One bush of a door linkage has to sit lower than the door's own ABS rib, and this block brings it there. Heights count from the plate below, as in the lower doors; the upper ones are inverted: the block has the room from 10.2 mm up to the rib's underside at 20.2 mm. From the cabinet's centre, the bush, 8 mm outside and 9 mm long under its flange, stands upright at (30, -206), in line with an 8 mm hole in the rib, and takes 171 N sideways when the locked door is pulled at x = 70. The door's skin passes in front at about y = -232. With the door open, a 14 mm wide arm at the same height runs from (70, -212) toward the rear left at 45 degrees, and must not touch. Make 1,200 a year for indoor use.

The block fills the height it is given, so it is a 10 mm slice of ABS sheet, and it holds the bush over its whole 9 mm. It is cut on a router: a laser would melt the edge of ABS this thick, and give off hydrogen cyanide. ABS bonds well to the rib above and to the skin in front.

In plan it runs from x = 8 to x = 42 and back to about y = -197. The open arm sets that rear right corner: with a 4 mm round on it, about 4 mm of air remains. Behind the bush's seat there is still more than 5 mm of material.

The joint to the rib covers about 1,160 mm², so 171 N shears it with only 0.15 MPa. The seat is reamed to 8 mm, the size of the rib's hole, so a plain pin through both lines them up while the glue sets.

The part in CadQuery (millimetres):

```python
"""Rib foot. Brings the bush down to the guide link; a pin through the rib's hole sets it for bonding.

x and y count from the cabinet's centre; z = 0 is the block's underside, 10.2 mm above the plate.
"""

import cadquery as cq

HALF_D = 235
FRONT_R = 1200
SKIN = 3
BOND = 0.15  # glue line
PIVOT_OD = 8  # housing bore
LEAF_PIN = cq.Vector(70, -212)
GUIDE_SHIFT = cq.Vector(-40, 6)
GUIDE_PIN = LEAF_PIN + GUIDE_SHIFT
FOOT_T = 10


def rib(right, back, thickness):
    """A plate that ends on the inside of the front bow, less the glue line."""
    bow = (
        cq.Workplane("XY")
        .center(0, FRONT_R - HALF_D)
        .circle(FRONT_R - SKIN - BOND)
        .extrude(thickness)
    )
    return (
        cq.Workplane("XY")
        .polyline([(8, -HALF_D), (right, -HALF_D), (right, back), (8, -195)])
        .close()
        .extrude(thickness)
        .faces(">Y")
        .edges("|Z")
        .fillet(4)
        .intersect(bow)
    )


bore = cq.Workplane("XY").pushPoints([GUIDE_PIN]).circle(PIVOT_OD / 2).extrude(FOOT_T)

result = rib(42, -197, FOOT_T).cut(bore)
```
